A 600 V breaker has three poles at 38.1 mm pitch. One rocking part carries their moving arms and insulates them. Positions are (along the arm, up) from its axis, contacts closed.
- It turns 28° to open in two 10.3 mm seats, 19.05 mm either side of the middle. The seat walls end 21.6 mm out. The case floor, 10.5 mm below the axis, ends the swing.
- Each 2.5 mm thick arm turns on a 3 mm pin at (0, 10), with its underside 6 mm up. It needs 2.5° of contact travel and 16° more when blown open.
- A spring 7 mm across and 11.5 mm long lifts the arm's tail at (-11, 10).
- At the middle pole, two links, 13.2 mm apart, drive a 3 mm pin at (20, 0).
- If an outer contact welds, the handle puts 470 N on that pin, along a line 10 mm from the axis.
- 5,000 operations; 3,000 a year.

Three live arms hang on one moving part, so it is BMC, an insulator; a metal bar would join the phases. It is compression moulded, parted on its axis. Only the pin holes lie across the draw, and they are drilled afterwards.

The bar is 10 mm thick, 0.3 mm under its seats. With an outer contact welded, 470 N × 10 mm is 4.7 N m, and 16 × 4,700 / (π × 10³) gives 24 MPa of shear. The same force bends the bar between its seats: beside the middle heel, 235 N × 13.55 mm is 3.2 N m, and 32 × 3,184 / (π × 10³) gives 32 MPa. Together they make 16 + √(16² + 24²), or 45 MPa of tension, and the weld's own pull adds to that. It is about all that common BMC bears in tension, so the bar must be tested with an outer contact held shut. If it cracks, it must be thickened, and its seats, the cover's tongues that close them and the notches in the mechanism's frame opened to suit: at 12 mm, the 45 MPa falls to 45 × (10 / 12)³, or 26 MPa. Collars 14 mm across stand about 0.45 mm off the seat walls and locate the bar sideways.

Each holder has a slot for its arm and a ledge that stops the open arm after 2.5°. A heel reaches 16.5 mm back. It holds the spring in a pocket 7.9 mm deep, its top stops an arm that a fault blows open, and its sole meets the floor at 28°.

CAD program (CadQuery, mm):

```python
"""Crossbar."""

from math import cos, radians, sin, tan
import cadquery as cq

DRAFT = 1
PITCH = 38.1
POLES = (-PITCH, 0, PITCH)
FLOOR = 5.5
CROSSBAR = (-10, 16)
LINK_FOOT = (10, 16)
HOLDER_X = 4.3
LOWER_X = 6.6
ARM_PIN = (0, 10)
ARM_SPRING = (-11, -1.5)
HEEL = 16.5
CROSSBAR_EYE = (LINK_FOOT[0] - CROSSBAR[0], 0)
OPEN = 28
WIPE = 2.5


def drafted(sketch, x, y, z0, z1):
    """The sketch, centred on (x, y) at z0, narrowing toward z1."""
    solid = cq.Workplane("XY").placeSketch(sketch).extrude(abs(z1 - z0), taper=DRAFT)
    if z1 < z0:
        solid = solid.mirror("XY")
    return solid.translate((x, y, z0))


def block(x0, x1, y0, y1, z0, z1, r=0):
    plan = cq.Sketch().rect(x1 - x0, y1 - y0)
    if r:
        plan = plan.vertices().fillet(r).reset()
    return drafted(plan, (x0 + x1) / 2, (y0 + y1) / 2, z0, z1)


def boss(x, y, d, z0, z1):
    return drafted(cq.Sketch().circle(d / 2), x, y, z0, z1)


rest = 6 - 14 * tan(radians(WIPE))  # stops the open arm
sole = (FLOOR - CROSSBAR[1] + HEEL * sin(radians(OPEN))) / cos(radians(OPEN))  # lands on the floor when open

p = cq.Workplane("YZ").circle(5).extrude(PITCH, both=True)
for x in POLES:
    for toe, heel in ((-6, sole), (rest, 6.4)):
        p = p.union(block(x - HOLDER_X, x + HOLDER_X, -6, 14, 0, toe))
        p = p.union(block(x - 5.5, x + 5.5, -HEEL, -3.5, 0, heel, r=1.5))  # its top stops an arm that a fault blows open
    p = p.union(block(x - HOLDER_X + 0.1, x + HOLDER_X - 0.1, -4.5, 4.5, rest, 14.5))
    p = p.cut(block(x - 1.6, x + 1.6, -6, 6, 14.5, rest))
    p = p.cut(boss(x, ARM_SPRING[0], 7.8, 6.4, ARM_SPRING[1]))
for z in (-4.3, 4.3):
    p = p.union(block(0.2 - LOWER_X, LOWER_X - 0.2, 10, CROSSBAR_EYE[0] + 4, 0, z))
for s in (-1, 1):  # collars locate it on the partitions
    collar = cq.Solid.makeCone(7, 5, 3, cq.Vector(s * (PITCH / 2 + 3), 0, 0), cq.Vector(s, 0, 0))
    p = p.union(cq.Workplane(obj=collar))
p = p.cut(cq.Workplane("YZ").pushPoints([ARM_PIN, CROSSBAR_EYE]).circle(3 / 2).extrude(500, both=True))

result = p
```
